The cabinet of a palm-sized television-shaped speaker carries all its other pieces, stands on little feet and shows no joint or screw on sides or back; 100,000 a year, indoors. From the middle of the back's outside (mm; x right seen from the front, y up, z forward), a 64.2×65.2 baffle and a frame, 2 thick each, fill the mouth from z 30, with posts ending at z 11.1 for 2 mm screws at (±27,±18); a 62×1 level board at y -24.2 brings a USB shell, 7.5×2.4, to (0,-25.9,0.3) and an 11×1 card to (13.2,-25.65). A 37×25 cell lies at (0,6), 7 mm keys at (-11,-25.9) and (-23.2,-25.9) hang on a plate with 1.7 holes at (-25.1,-11.5) and (-9.1,-11.5), an ornament's 4.4×2.5 spigot and 3×0.9 peg enter at (0,23.5) and (0,14), and a 2 mm cord pulls 20 N at an upper corner.

So many interfaces on one unbroken shell call for moulded ABS, coloured throughout: a tub open at the front, with 2 mm walls and 0.5° of draft. A 0.8 mm ledge at z 30 carries the baffle all round. The four bosses end at z 11, 0.1 mm short of the posts, so the rim closes before the posts land. Their pilot holes are cored down to the wall, which limits sink marks on the back.

The board slides in 1.3 mm grooves. Behind the ports the wall is thinned to 1 mm, so the board can follow its sockets close to the outside. The spigot's cup has a 1.5 mm floor for a screw from inside, and the peg's hole is blind. Two 1.6 mm pins hold the key plate once headed over.

The cord turns round a corner bar of about 7 mm²: 20 / (2 x 7) = 1.4 MPa in shear. Bending governs: pulled sideways over its 4 mm span, with a section modulus of about 1.9 mm³, the bar sees at most 20 x 4 / (4 x 1.9) = 10.5 MPa, about a quarter of ABS's strength of some 40 MPa. Only its outlet and the feet need slides.

CAD program (CadQuery, mm):

```python
"""Housing."""

import math
import cadquery as cq

WIDTH, HEIGHT, DEPTH = 67, 68, 34
CORNER_R, BACK_R, RIM_R = 7.5, 3, 0.4
WALL, RIB, ROOT_R = 2, 1.2, 0.5
DRAFT, FIT = 0.5, 0.1
FOOT_D, FOOT_H, FOOT_X, FOOT_Z, FOOT_R = 3.6, 1.2, 21.8, 4.2, 0.6
EYE_X, EYE_Y, EYE_Z, EYE_W, EYE_H, EYE_SIDE_W = -29.8, 25, 6, 3, 4, 2.7
ROW_Y = -25.9
USB_OPENING, USB_BEVEL = (7.8, 2.9), 0.9  # for a micro-USB B socket and plug
CARD_X, CARD_OPENING = 13.6, (14.5, 2.1)  # for a microSD card, 11 x 15 x 1
LEAD_IN = 0.3  # chamfers lead the board and the USB shell in
BUTTON_X = (-11, -23.2)
CAP_D = 7
CAP_PLAY = 0.3
DISH = 0.55
PORT_WALL, PORT_BAY = 1, (-5.6, 22.4)  # thinned wall behind the ports
AERIAL_Y = 19
SPIGOT_Y = 4.5
SPIGOT_H = 2.5
PEG_Y, PEG_D, PEG_H = -5, 3, 0.9  # keys the aerial upright, in a blind hole behind the cell
LEAF = 1
BAR_Y = -11.5
PIN_PITCH = 16
PIN_D = 1.6
PIN_HEAD = (2.8, 0.8)
BAR_X = sum(BUTTON_X) / 2
PINS = [(BAR_X + side * PIN_PITCH / 2, BAR_Y) for side in (-1, 1)]
LEDGE = 0.8
PLATE = 2
BEZEL_Z = DEPTH - PLATE
BAFFLE_Z = BEZEL_Z - PLATE
SCREW_PITCH = (54, 36)
SCREW_D = 2
PILOT_D = 1.6
SCREW_HOLE_D = 2.4
BOSS_D = 4.4
BOSS_TOP = 11
POST_FLOOR = 1.5
CELL, CELL_Y, CELL_PLAY, CRADLE_H, CRADLE_L, CRADLE_PITCH = (37, 25, 5), 6, 0.5, 2.5, 8, 22
BOARD_T = 1
BOARD_PLAY = 0.15
GROOVE = BOARD_T + 2 * BOARD_PLAY
GUIDE_W, GUIDE_T, GUIDE_L = 2, 1.4, 24
USB = (7.5, 2.4, 5)
CARD_SOCKET = (13.85, 1.7, 15.95)
PARTS_Y = ROW_Y + USB[1] / 2
BOARD_Y = PARTS_Y + BOARD_T / 2
CARD_Y = PARTS_Y - CARD_SOCKET[1] / 2
SLOPE = math.tan(math.radians(DRAFT))


def level(z):
    return cq.Workplane("XY", origin=(0, 0, z))


def around(x, y, z, width, height):
    """Selects what is centred at depth z, in a window about (x, y)."""
    return cq.selectors.BoxSelector(
        (x - width / 2, y - height / 2, z - 0.1), (x + width / 2, y + height / 2, z + 0.1)
    )


def outline(inset, z=DEPTH):
    """The cabinet's drafted section at depth z, inset from its outside."""
    inset += (DEPTH - z) * SLOPE
    return (
        cq.Sketch()
        .rect(WIDTH - 2 * inset, HEIGHT - 2 * inset)
        .vertices()
        .fillet(CORNER_R - inset)
        .reset()
    )


def block(inset, z):
    """The cabinet's drafted block from depth z to the rim, inset from its outside."""
    return (
        cq.Workplane("XY")
        .placeSketch(
            outline(inset, z).moved(cq.Location((0, 0, z))),
            outline(inset).moved(cq.Location((0, 0, DEPTH))),
        )
        .loft(ruled=True)
    )


def usb_section(width, height, bevel, radius):
    """A micro-USB B outline, its bevelled corners up."""
    return (
        cq.Sketch()
        .rect(width, height)
        .vertices(">Y")
        .chamfer(bevel)
        .reset()
        .vertices()
        .fillet(radius)
        .reset()
    )


def eyelet_side():
    """The eyelet's side opening, from the back opening out through the wall."""
    flare = 2 * WALL * math.tan(math.radians(1))
    outer_x = EYE_X - EYE_W / 2 + FIT - 2 * WALL
    return (
        cq.Workplane("YZ", origin=(outer_x, EYE_Y, EYE_Z))
        .rect(EYE_H - 2 * FIT + 2 * flare, EYE_SIDE_W + 2 * flare)
        .extrude(2 * WALL, taper=1)
    )


def aerial_seats(play=0):
    """The aerial's peg and spigot, where they enter the back wall."""
    return [
        level(0).center(0, AERIAL_Y + y).circle((d + play) / 2)
        for y, d in ((PEG_Y, PEG_D), (SPIGOT_Y, BOSS_D))
    ]


staked = True

# Tub, with a ledge all round on which the baffle shuts the sound chamber
housing = block(0, 0).faces("<Z").edges().fillet(BACK_R).faces(">Z").edges().fillet(RIM_R)
housing = housing.cut(block(WALL, WALL).faces("<Z").edges().fillet(BACK_R - WALL))
housing = housing.cut(block(WALL - LEDGE, BAFFLE_Z))

# Feet
feet = (
    cq.Workplane("XZ", origin=(0, -(HEIGHT / 2 - WALL / 2), DEPTH / 2))
    .rarray(2 * FOOT_X, DEPTH - 2 * FOOT_Z, 2, 2)
    .circle(FOOT_D / 2)
    .extrude(FOOT_H + WALL / 2, taper=3)
    .faces("<Y")
    .edges()
    .fillet(FOOT_R)
)
housing = housing.union(feet)

# Screw bosses, tied to the side walls
screw_x, in_wall = SCREW_PITCH[0] / 2, WIDTH / 2 - WALL / 2 - DEPTH * SLOPE
bosses = (
    level(WALL)
    .rarray(*SCREW_PITCH, 2, 2)
    .circle(BOSS_D / 2)
    .extrude(BOSS_TOP - WALL, taper=DRAFT)
)
housing = (
    housing.union(bosses)
    .edges(around(0, 0, WALL, SCREW_PITCH[0] + 1, SCREW_PITCH[1] + 1))
    .fillet(ROOT_R)
)
housing = housing.union(
    level(WALL)
    .rarray(screw_x + in_wall, SCREW_PITCH[1], 2, 2)
    .rect(in_wall - screw_x, RIB)
    .extrude(BOSS_TOP - 2 * WALL, taper=DRAFT)
)
housing = (
    housing.copyWorkplane(level(BOSS_TOP))
    .rarray(*SCREW_PITCH, 2, 2)
    .circle(PILOT_D / 2)
    .cutBlind(WALL - BOSS_TOP, taper=DRAFT)
)
housing = (
    housing.copyWorkplane(level(BOSS_TOP))
    .rarray(*SCREW_PITCH, 2, 2)
    .cskHole(PILOT_D / 2, SCREW_D + 2 * FIT, 60, depth=1)
)

# Board guides, chamfered at the mouth, and the cell's cradle
guide_w = GUIDE_W + WALL / 2
guides = (
    level(WALL)
    .center(0, BOARD_Y)
    .rarray(2 * in_wall - guide_w, GROOVE + GUIDE_T, 2, 2)
    .rect(guide_w, GUIDE_T)
    .extrude(GUIDE_L, taper=DRAFT)
    .faces(">Z")
    .edges(around(0, BOARD_Y, WALL + GUIDE_L, WIDTH, 2 * GROOVE))
    .chamfer(LEAD_IN)
)
housing = housing.union(guides)
cradle = (
    level(WALL)
    .center(0, CELL_Y)
    .rarray(CRADLE_PITCH, CELL[1] + 2 * CELL_PLAY + RIB, 2, 2)
    .rect(CRADLE_L, RIB)
    .rarray(CELL[0] + 2 * CELL_PLAY + RIB, 1, 2, 1)
    .rect(RIB, 2 * CRADLE_L)
    .extrude(CRADLE_H, taper=DRAFT)
)
housing = (
    housing.union(cradle)
    .edges(around(0, CELL_Y, WALL, CELL[0] + 4 * RIB, CELL[1] + 4 * RIB))
    .fillet(RIB / 4)
)

# Lanyard eyelet: a walled passage round the corner
eye_inner, eye_floor = EYE_X + EYE_W / 2 + RIB, EYE_Z + EYE_SIDE_W / 2 + FIT
housing = housing.union(
    level(WALL)
    .center((eye_inner - in_wall) / 2, EYE_Y)
    .rect(eye_inner + in_wall, EYE_H + 2 * RIB)
    .extrude(eye_floor + RIB - WALL, taper=DRAFT)
)
housing = housing.cut(
    level(0).center(EYE_X, EYE_Y).rect(EYE_W, EYE_H).extrude(eye_floor, taper=DRAFT)
)
housing = housing.cut(eyelet_side())

# Ports, in a bay that also takes the board's tongue
bay_top, bay_bottom = BOARD_Y + GROOVE / 2, ROW_Y - USB_OPENING[1] / 2 - PORT_WALL
housing = housing.cut(
    level(PORT_WALL)
    .center(sum(PORT_BAY) / 2, (bay_top + bay_bottom) / 2)
    .rect(PORT_BAY[1] - PORT_BAY[0], bay_top - bay_bottom)
    .extrude(WALL - PORT_WALL)
    .edges("|Z")
    .fillet(0.3)
)
usb_opening = (
    cq.Workplane("XY", origin=(0, ROW_Y, 0))
    .placeSketch(usb_section(*USB_OPENING, USB_BEVEL, 0.4))
    .extrude(PORT_WALL)
)
housing = (
    housing.cut(usb_opening)
    .edges(
        around(0, ROW_Y, PORT_WALL, USB_OPENING[0] + 2 * LEAD_IN, USB_OPENING[1] + 2 * LEAD_IN)
    )
    .chamfer(LEAD_IN)
)
housing = housing.cut(level(0).center(CARD_X, CARD_Y).rect(*CARD_OPENING).extrude(PORT_WALL))

# Cup for the aerial's spigot and screw, and the hole for its peg
cup = (
    level(WALL)
    .center(0, AERIAL_Y + SPIGOT_Y)
    .circle(BOSS_D / 2 + POST_FLOOR)
    .extrude(SPIGOT_H + POST_FLOOR - WALL, taper=1)
)
housing = (
    housing.union(cup).edges(around(0, AERIAL_Y + SPIGOT_Y, WALL, 1, 1)).fillet(ROOT_R)
)
for seat, depth in zip(aerial_seats(FIT), (PEG_H + FIT, SPIGOT_H)):
    housing = housing.cut(seat.extrude(depth, taper=1))
housing = housing.cut(
    level(0).center(0, AERIAL_Y + SPIGOT_Y).circle(SCREW_HOLE_D / 2).extrude(DEPTH)
)

# Dished button holes, and stakes for the button plate: each a head, or the straight stud of the same volume
hole_r, (head_d, head_h) = CAP_D / 2 + CAP_PLAY, PIN_HEAD
back = cq.Workplane(cq.Plane(origin=(0, ROW_Y, 0), xDir=(1, 0, 0), normal=(0, 0, -1)))
housing = (
    housing.copyWorkplane(back)
    .pushPoints([(x, 0) for x in BUTTON_X])
    .cskHole(2 * hole_r, 2 * (hole_r + DISH), 90, depth=WALL)
)
end_d = head_d if staked else PIN_D
housing = housing.union(level(WALL).pushPoints(PINS).circle(PIN_D / 2).extrude(LEAF))
housing = housing.union(
    level(WALL + LEAF)
    .pushPoints(PINS)
    .circle(end_d / 2)
    .extrude(head_h * (head_d / end_d) ** 2)
)

result = housing
```
